Live components on a servo's circuit board face the bare floor of its aluminium rear cover, with 1.2 mm between board and floor, and a knock or a loose strand must not short them. The floor is a racetrack with ends of 4.5 mm radius centred at x ±5.5 mm, and the lead's rubber grommet covers 3.4 mm along x and 5.6 mm across it, centred at x 7. Whatever protects the floor must stay put without fasteners through years of vibration, and leave the components as much height as possible; 1,500 a year are needed.

Height is the scarce thing here, so I use a self-adhesive PET film 0.1 mm thick, which leaves 1.1 mm: 1 mm for the components and 0.1 mm for the lacquer on them. A coating on the floor would need masking, and it could be scratched during assembly.

The sheet follows the floor's racetrack with 4.2 mm end radius. That leaves 0.3 mm to the walls, so it can be laid by hand without riding up the side. It is cut off straight at x 4.8, half a millimetre short of the grommet. From there on only the rubber insulates, and the floor beside it stays bare, so tall live parts must keep to the covered side. That does not stop a loose strand: the lead is soldered to the board right above the grommet, and past the rubber's edge a strand has only 1.2 mm to bridge to bare metal. The sheet alone would therefore miss the need over the last 5.2 mm of the floor, from x 4.8 to 10, and also along the walls, where the 0.3 mm strip beside it is bare. So I ask the board's designer for insulating lacquer on all joints and live copper of the board's whole rear side. It may be up to 0.1 mm thick, since the rear cover's ledge stands only 0.15 mm behind the board's rim. It is brushed on once the board is programmed, the lead soldered and its stray strands trimmed, and it dries before the rear cover is closed. A loose strand then finds no bare live copper, and over the covered floor the sheet still insulates where a knock rubs the lacquer through. The two corners at the cut have a 1 mm radius, since sharp corners of a sticker are the first to lift.

The outline has no holes, and a simple steel-rule die cuts it.

CAD program (CadQuery, mm):

```python
"""Insulating sheet."""

import cadquery as cq

WIDTH = 23
THICK = 12
CORNER_R = 1
ROOM_X = (WIDTH - THICK) / 2  # centres of the round ends of floor and sheet
SHEET_T = 0.1
SHEET_R = 4.2
SHEET_END = 4.8  # short of the grommet; from here on the lacquer on the board insulates


result = (
    cq.Workplane("XY")
    .moveTo(-ROOM_X, -SHEET_R)
    .lineTo(SHEET_END, -SHEET_R)
    .lineTo(SHEET_END, SHEET_R)
    .lineTo(-ROOM_X, SHEET_R)
    .threePointArc((-ROOM_X - SHEET_R, 0), (-ROOM_X, -SHEET_R))
    .close()
    .extrude(SHEET_T)
    .edges("|Z and >X")
    .fillet(CORNER_R)
)
```
